On a spraying drone each arm ends in a fork for two folding branches. The fork is split at z 0 into two shells; design them. Datum: where the branch axes meet; x outward, z up.
- Arm tube: 34.9 mm, ends at x 0.
- Branches leave at ±40.8°. Each hinge end butts against the fork 50 mm along its axis, and a union nut Tr 34 x 3 grips from 37 mm.
- The hinge tongue, 14 mm high and 9 to 13.4 mm outboard of that axis, ends in a 10 mm eye, which swings on an upright M4 bolt at x 10.9, y ±31.8.
- Flat covers lie at z ±20. M3 bolts pass at x -18.5, y ±11, M3 screws at x -28 and -10, y 0, and a 2.9 mm tapping screw holds the upper cover at x 5, y 0.
- A rotor 440 mm along each branch lifts 50 N.
- Two 6 mm harnesses and cooling air pass through. On two of a drone's four forks a 1.2 mm antenna lead also leaves downward at x 5, y 0; the lip of its grommet, 5.8 mm wide, stands 0.9 mm above the lower cover.
- Wet with pesticide. 40,000 forks a year.

Each butt joint carries 50 N x 0.39 m = 19.5 N m, and the shape is full of passages, so I mould it in nylon with 30% glass. Both shells are the same piece, one turned over, which saves a mould. For that, the second stub's thread starts half a turn on, and the halves form continuous threads.

The tube lies in a 35.0 mm seat with 0.05 mm all round for adhesive. A neck lengthens the grip to 43 mm. The barrel wall is 2.2 mm; beside it a 1.5 mm web at the split carries 2.4 mm ribs, which reach up to the flat cover without thick sections.

The cable ways are 22.4 mm wide and open into 24 mm stubs, which keep 3.2 mm of wall under the thread. A wall, 1.1 mm thick at the split and 1.3 mm at the notch's top, separates each tongue's notch from the duct where the nut doesn't cover it, so cooling air isn't lost there.

The part in build123d (millimetres):

```python
"""Fork half. Upper and lower half are the same piece, so the second stub's thread starts half a turn on."""

from math import atan2, cos, degrees, radians, sin, tan
from build123d import *

WHEELBASE = 1500
MOTOR_ANGLE = 22.5  # to each side of an arm
FORK_R = 360
MOTOR_X = WHEELBASE / 2 * cos(radians(MOTOR_ANGLE)) - FORK_R
MOTOR_Y = WHEELBASE / 2 * sin(radians(MOTOR_ANGLE))
SPLAY = degrees(atan2(MOTOR_Y, MOTOR_X))
BORE_DRAFT = 0.6
SHUT_OFF = 3  # lean of the edges along which a mould's halves shut on each other
WALL_BLEND, RIB_BLEND, JOINT_BLEND = 1.2, 1, 2  # inside corners of mouldings: between walls, at ribs, and where limbs meet
GLUE = 0.1
ARM_D = 34.925
PILOT_D = 2.3
CLEAR_3 = 3.4
FORK_H, FORK_BACK = 20, -34
FORK_PLAN, FORK_WEB = [(2.4, 18), (0, 19.5), (0, 35.5), (FORK_BACK + 5, 19.5), (FORK_BACK, 19.5)], 1.5  # the barrel and its two webs
FORK_RIBS = [(-31.5, 18), (-23, 36), (-14, 36), (-5, 36)]  # the long ones end at the webs' edge
FORK_BOLTS = [(-18.5, -11), (-18.5, 11)]
CAP_SCREWS = (-28, -10, 5)
FORK_NECK = (38, 9)
HINGE_PIN = (29, 17)  # along and across the branch
SHOULDER, JOINT = 35, 50
MOUTH = SHOULDER + 2  # leaves the sleeve its take-up
CABLE_WAY_D, STUB_BORE, NOTCH_WALL = 22.4, 24, 1.3
TONGUE_H, TONGUE_T, EYE_R = 7, (9, 13.4), 5
PIN_HOLE_D = 4.2
SLEEVE_THREAD, SLEEVE_PITCH, SLEEVE_TURNS = 34, 3, 5  # Tr 34 x 3
THREAD_DEPTH = 1.5
THREAD_ANGLE = 30
CREST_PLAY = 0.25
NUT_L = JOINT - MOUTH
ALONG_X = Plane.YZ
CUT = Mode.SUBTRACT


def slope(angle):
    return tan(radians(angle))


def facing(point, normal):
    return Plane(point, z_dir=normal)


def mirrored(points):
    """A closed outline from its half on the +y side."""
    return [*points, *((x, -y) for x, y in reversed(points))]


def outline(points, radius=0):
    with BuildSketch() as sketch:
        Polygon(*points, align=None)
        if radius:
            fillet(sketch.vertices(), radius)
    return sketch.sketch


def oblong(length, width, radius=0, x=0, y=0):
    return outline([(x + i * length / 2, y + j * width / 2) for i, j in ((1, 1), (-1, 1), (-1, -1), (1, -1))], radius)


def shrunk(sketch, by):
    with BuildSketch() as smaller:
        add(sketch)
        if by:
            offset(amount=-by)
    return smaller.sketch


def pad(sketch, z0, z1, draft=0, at=Plane.XY, mode=Mode.ADD):
    """Extrudes a sketch from z0 to z1; it narrows by the draft on the way."""
    face = sketch.face()
    with BuildPart() as feature:
        extrude(face if face.normal_at().Z > 0 else -face, abs(z1 - z0), taper=draft)
        if z1 < z0:
            mirror(about=Plane.XY, mode=Mode.REPLACE)
    add(at * Pos(0, 0, z0) * feature.part, mode=mode)


def spun(profile, at=Plane.XY, mode=Mode.ADD):
    """Revolves corners (radius, height) about the z axis of a place."""
    with BuildPart() as feature:
        with BuildSketch(Plane.XZ):
            Polygon(*profile, align=None)
        revolve(axis=Axis.Z)
    add(at * feature.part, mode=mode)


def peg(d, z0, z1, draft=0, at=Plane.XY, mode=Mode.ADD):
    """A round boss of diameter d at z0; it narrows by the draft toward z1."""
    spun([(0, z0), (d / 2, z0), (d / 2 - abs(z1 - z0) * slope(draft), z1), (0, z1)], at, mode)


def bore(d, z0, z1, draft=0, at=Plane.XY):
    """A hole of diameter d at z0; it widens by the draft toward z1."""
    peg(d, z0, z1, -draft, at, CUT)


def helix_turns(r0, w0, r1, w1, pitch, start, turns, mode):
    """A right-hand ridge or groove, w0 wide at radius r0 and w1 at r1. Its middle starts on +x at the height start."""
    with BuildPart(mode=Mode.PRIVATE) as turn:
        with BuildLine():
            Helix(pitch, pitch, r0)
        with BuildSketch(Plane.XZ):
            Polygon((r0, -w0 / 2), (r1, -w1 / 2), (r1, w1 / 2), (r0, w0 / 2), align=None)
        sweep(is_frenet=True)
    for n in range(turns):
        add(Pos(0, 0, start + n * pitch) * turn.part, mode=mode)


def thread_width(r, middle, pitch):
    """The width of a trapezoidal bolt's tooth at a radius; middle is the radius where it is half the pitch."""
    return pitch / 2 + 2 * (middle - r) * slope(THREAD_ANGLE / 2)


SLEEVE = Pos(MOUTH, 0) * ALONG_X.location * Rot(0, 0, 30)


def turned(x, y, angle):
    return x * cos(radians(angle)) - y * sin(radians(angle)), x * sin(radians(angle)) + y * cos(radians(angle))


HINGE_PINS = [turned(HINGE_PIN[0], hand * HINGE_PIN[1], hand * SPLAY) for hand in (-1, 1)]


def both_branches(left):
    splayed = Rot(0, 0, SPLAY) * left
    return [splayed, splayed.mirror(Plane.XZ)]


def fork_room():
    """The tube's seat, two cable ways, and the notches of the tongues. Outside the sleeve a wall keeps each notch out of the air duct."""
    back, inner = HINGE_PIN[0] - EYE_R - 1, TONGUE_T[0] - 0.4
    notch = outline([(back, inner), (JOINT + 2, inner), (JOINT + 2, 40), (back, 40)])
    with BuildPart() as side:
        peg(CABLE_WAY_D, -8, JOINT, at=ALONG_X)
        pad(shrunk(notch, -NOTCH_WALL), FORK_H, -FORK_H, 0.5, mode=CUT)
        peg(STUB_BORE, MOUTH, JOINT + 2, at=ALONG_X)
        with BuildPart():
            pad(notch, 0, TONGUE_H + 0.15, BORE_DRAFT)
            pad(outline(mirrored([(2 * JOINT, 30), (back, 30)])), 0, FORK_H, SHUT_OFF, mode=Mode.INTERSECT)
        split(bisect_by=facing((JOINT + 1.5, 0, 0), (1, 0, slope(SHUT_OFF))), keep=Keep.BOTTOM)
    with BuildPart() as room:
        peg(ARM_D + GLUE, 2 * FORK_BACK, 0, at=ALONG_X)
        split(bisect_by=facing((FORK_BACK - FORK_NECK[1] - 2, 0, 0), (-1, 0, slope(SHUT_OFF))), keep=Keep.BOTTOM)
        add(both_branches(side.part))
    return room.part


def fork_stub():
    """z runs along the branch from the sleeve's mouth."""
    r, middle = SLEEVE_THREAD / 2, (SLEEVE_THREAD - THREAD_DEPTH) / 2
    root, clear = r - THREAD_DEPTH - CREST_PLAY, r + 0.3
    with BuildPart() as stub:
        peg(2 * r, -3 * SLEEVE_PITCH, NUT_L + 3 * SLEEVE_PITCH, at=Rot(0, 0, 10))
        helix_turns(root, SLEEVE_PITCH - thread_width(root, middle, SLEEVE_PITCH), clear, SLEEVE_PITCH - thread_width(clear, middle, SLEEVE_PITCH),
                    SLEEVE_PITCH, -1.5 * SLEEVE_PITCH, SLEEVE_TURNS + 2, CUT)
        spun([(0, SHOULDER - MOUTH - 1), (r + 1, SHOULDER - MOUTH - 1), (r + 1, NUT_L - 3), (r - 2, NUT_L), (0, NUT_L)], mode=Mode.INTERSECT)
    return stub.part


(s, t), (neck_d, neck_l) = HINGE_PIN, FORK_NECK
stub = fork_stub()
with BuildPart() as side:
    spun([(0, 0), (14.8, 0), (14.8, SHOULDER - 3.4), (17.2, SHOULDER - 1.2), (17.2, SHOULDER - 0.3), (0, SHOULDER - 0.3)], ALONG_X)
    pad(oblong(2 * JOINT, 60), 0, FORK_H, mode=Mode.INTERSECT)
    pad(oblong(2.6, 28, 0, SHOULDER - 1.3, 5), 0, FORK_H, BORE_DRAFT)
    peg(11, 0, FORK_H, BORE_DRAFT, Pos(s, t))
with BuildPart() as branches:
    add(both_branches(side.part))
    fillet(branches.edges().filter_by(GeomType.ELLIPSE).filter_by_position(Axis.Y, -0.1, 0.1).sort_by(Axis.X)[-1], JOINT_BLEND)
with BuildPart() as half:
    peg(2 * FORK_H - 0.6, FORK_BACK - 1, 4, at=ALONG_X)
    pad(oblong(5 - FORK_BACK, 90, 0, (3 + FORK_BACK) / 2), -FORK_H, FORK_WEB)
    fillet(half.edges(Select.NEW).filter_by(Axis.X), WALL_BLEND)
    for x, y in FORK_RIBS:
        pad(oblong(2.4, 2 * y, 0, x), 0, FORK_H + 2 * RIB_BLEND, BORE_DRAFT)
        fillet(half.edges(Select.NEW), RIB_BLEND)
    pad(outline(mirrored(FORK_PLAN)), 0, FORK_H, BORE_DRAFT, mode=Mode.INTERSECT)
    with BuildPart():
        peg(neck_d, FORK_BACK - 2 * neck_l, 0, at=ALONG_X)
        pad(oblong(2 * neck_l, 60, 0, FORK_BACK), 0, FORK_H, BORE_DRAFT, mode=Mode.INTERSECT)
    add(branches.part)
    with Locations(*FORK_BOLTS, *((x, 0) for x in CAP_SCREWS)):
        peg(7.4, 5, FORK_H, BORE_DRAFT)
    peg(8.4, 5, FORK_H, BORE_DRAFT, Pos(CAP_SCREWS[2], 0))
    for hand in (-1, 1):
        add((Rot(0, 0, hand * SPLAY) * Rot(90 - 90 * hand, 0, 0) * SLEEVE * stub).split(Plane.XY))
    add(fork_room(), mode=CUT)
    with Locations(*FORK_BOLTS):
        bore(CLEAR_3, FORK_H, 0, BORE_DRAFT)
    with Locations(*HINGE_PINS):
        bore(PIN_HOLE_D, FORK_H, 0, BORE_DRAFT)
    for x, d in zip(CAP_SCREWS, (CLEAR_3, CLEAR_3, PILOT_D)):
        bore(d, FORK_H, 0, at=Pos(x, 0))
    bore(6, FORK_H - 1, FORK_H, at=Pos(CAP_SCREWS[2], 0))

result = half.part
```
